The part joins two tubes of the left-hand rod that runs from a wearer's back down to the hip.

- Datum: the point where the tubes' centre lines meet; x rearward, y to the wearer's right, z up.
- Upper tube: 18 mm outside, 1 mm wall, along +z.
- Lower tube: same section, along (−0.100, −0.775, −0.624), a bend of 51°.
- Both tubes end 16 mm from the datum. Each has a 4.2 mm cross hole 30 mm from it: along y in the upper tube, along (−0.08, −0.62, 0.78) in the lower.
- Room: the upper tube is bare for 90 mm above the datum.
- Load: 13 N fore and aft, 255 mm above the datum with the rod at its longest, so 3.3 N m.
- Indoors, with sweat and knocks.
- Ten a year.

A compound bend with two unlike bolt directions is awkward to machine and, at ten a year, not worth a mould. Sintered PA12 gives it directly.

The sockets are 18.3 mm, and epoxy fills the play. They are 32 and 38 mm deep, and an M4 cross bolt backs up each bond. The bend between them is solid, on a 25 mm centre-line radius.

The bolts set the section. It is eight-sided, 31 mm across the main flats, so that head and nut sit square on flats in pockets 1.5 mm deep. The two bolt directions differ by about 7° once carried round the bend, so the section twists by that much on the way.

Strength isn't critical. The section round a socket has a modulus of at least 2,570 mm³, so 3.3 N m gives about 1.3 MPa. A shallow groove marks where the upright leg meets the bend.

CAD program (build123d, mm):

```python
"""Left upper elbow."""

import math
from build123d import *

DRUM_Y = 236  # from the wearer's midplane to the middle of the spring housing at each hip
RIGHT = 1
FIXED = 0.3
M4_CLEAR = 4.5
NUT_AF = 7
ELBOW_GRIP = 28
RAIL_X = 159
ROD_Y = 77.5
TUBE_D = 18
TUBE_TOP = 468
UPPER_BEND_Z, LOWER_RUN, ROD_ANGLE, ROD_W = 296, 188, 45, 44
ELBOW, ELBOW_CHAMFER, ELBOW_R, SEAM_W, SEAM_DEPTH = 31, 7, 25, 0.6, 0.4
UPPER_LEGS = (48, 54)
TUBE_SHORT, ELBOW_BOLT = 16, 30  # a tube's end and its bolt, from the bend
UP = (Align.CENTER, Align.CENTER, Align.MIN)


def turned(point, angle):
    c, s = math.cos(math.radians(angle)), math.sin(math.radians(angle))
    return Vector(point[0] * c - point[1] * s, point[0] * s + point[1] * c)


def polar(radius, angle):
    return turned((radius, 0), angle)


def mirrored_outline(half):
    return half + [(-p[0], *p[1:]) for p in reversed(half)]


def rod_line(side):
    """The corners of a rod's centre line, from the upper tube's top down to the hip axis."""
    lower = polar(LOWER_RUN, ROD_ANGLE)
    y = side * (DRUM_Y + ROD_W)
    return [Vector(RAIL_X, side * ROD_Y, TUBE_TOP), Vector(RAIL_X, side * ROD_Y, UPPER_BEND_Z), Vector(lower.X, y, lower.Y), Vector(0, y, 0)]


def rod_bolts(side):
    """The way that the cross bolts point in each of a rod's three tubes."""
    line = rod_line(side)
    slant = (line[2] - line[1]).normalized()
    return [Vector(0, side, 0), (Vector(0, 0, 1) - slant * slant.Z).normalized(), Vector(0, side, 0)]


def corner(before, at, after):
    """A rounded corner: where the arc starts, its middle, where it ends, and the degrees that it turns to the left."""
    a, p, b = (Vector(*q[:2]) for q in (before, at, after))
    radius = at[2] if len(at) > 2 else 0
    come, go = (p - a).normalized(), (b - p).normalized()
    turn = math.atan2(come.cross(go).Z, come.dot(go))
    if not radius:
        return p, None, p, math.degrees(turn)
    back = radius * math.tan(abs(turn) / 2)
    return p - come * back, p + (go - come).normalized() * radius * (1 / math.cos(turn / 2) - 1), p + go * back, math.degrees(turn)


def outline(points):
    """A sketch from corners (x, y) or (x, y, radius)."""
    if sum(p[0] * q[1] - q[0] * p[1] for p, q in zip(points, points[1:] + points[:1])) < 0:
        points = points[::-1]
    corners = [corner(points[k - 1], p, points[(k + 1) % len(points)]) for k, p in enumerate(points)]
    with BuildSketch() as sketch:
        with BuildLine():
            for k, (start, middle, end, _) in enumerate(corners):
                Line(corners[k - 1][2], start)
                if middle is not None:
                    ThreePointArc(start, middle, end)
        make_face()
    return sketch.sketch


def layer(sketch, low, high, mode=Mode.ADD, plane=Plane.XY):
    """Extrudes a sketch between two heights over a plane."""
    extrude(plane.offset(low) * sketch, amount=high - low, dir=plane.z_dir, mode=mode)


def drill(at, way, d, depth):
    with Locations(Plane(at, z_dir=way)):
        Cylinder(d / 2, depth, align=UP, mode=Mode.SUBTRACT)


def socket_bore(at, way, d, depth, lead=0.6):
    """A bore with a lead-in."""
    drill(at, way, d, depth)
    with Locations(Plane(at, z_dir=way)):
        Cone(d / 2 + lead, d / 2, lead, align=UP, mode=Mode.SUBTRACT)


def nut_trap(at, way, grip):
    """The hexagonal pocket at the far end of a grip that is centred at a point."""
    with BuildSketch(mode=Mode.PRIVATE) as trap:
        RegularPolygon((NUT_AF + 0.3) / 2, 6, major_radius=False)
    layer(trap.sketch, -grip / 2 - 8, -grip / 2, Mode.SUBTRACT, Plane(at, z_dir=way))


def bolt_seats(at, way, grip):
    """The hole, head seat and nut trap of an M4 cross bolt whose grip is centred at a point."""
    plane = Plane(at, z_dir=way)
    with Locations(plane):
        Cylinder(M4_CLEAR / 2, grip, mode=Mode.SUBTRACT)
    drill(plane.offset(grip / 2).origin, way, 8, 8)
    nut_trap(at, way, grip)


def elbow(k, legs, seam=False):
    """The right rod's elbow at corner k of its line. The eight-sided section twists through the bend from one bolt's way to the next."""
    line, bolts = rod_line(RIGHT), rod_bolts(RIGHT)[k - 1:k + 1]
    come, go = (line[k] - line[k - 1]).normalized(), (line[k + 1] - line[k]).normalized()
    bend, normal = come.get_angle(go), come.cross(go).normalized()
    back = ELBOW_R * math.tan(math.radians(bend / 2))
    outward, hinge = come.cross(normal), Axis((0, 0, 0), normal)
    carried = bolts[0].rotate(hinge, bend)
    twist = math.degrees(math.atan2(carried.cross(bolts[1]).dot(go), carried.dot(bolts[1])))
    a, b = ELBOW / 2, ELBOW / 2 - ELBOW_CHAMFER
    section = outline(mirrored_outline([(b, a, 4), (a, b, 4), (a, -b, 4), (b, -a, 4)]))
    planes = []
    for share in (0, 0.25, 0.5, 0.75, 1):
        along = come.rotate(hinge, share * bend)
        across = bolts[0].rotate(hinge, share * bend).rotate(Axis((0, 0, 0), along), share * twist)
        planes.append(Plane((outward.rotate(hinge, share * bend) - outward) * ELBOW_R - come * back, x_dir=across, z_dir=along))
    with BuildPart() as piece:
        loft([(plane * section).face() for plane in planes])
        for plane, way, leg, bolt in zip((planes[0], planes[-1]), (-come, go), legs, bolts):
            extrude(plane * section, amount=leg - back, dir=way)
            socket_bore(way * leg, -way, TUBE_D + FIXED, leg - TUBE_SHORT)
            bolt_seats(way * ELBOW_BOLT, bolt, ELBOW_GRIP)
        if seam:  # where the upright leg meets the bend
            with BuildSketch(mode=Mode.PRIVATE) as core:
                add(section)
                offset(amount=-SEAM_DEPTH)
            with BuildSketch(planes[0].offset(-SEAM_W / 2)):
                Circle(ELBOW)
                add(core.sketch, mode=Mode.SUBTRACT)
            extrude(amount=-SEAM_W, mode=Mode.SUBTRACT)
    return piece.part


def make_right_upper_elbow():
    return elbow(1, UPPER_LEGS, seam=True)


part = make_right_upper_elbow()
about = Plane.XZ

with BuildPart() as piece:
    add(part)
    mirror(about=about, mode=Mode.REPLACE)

result = piece.part
```
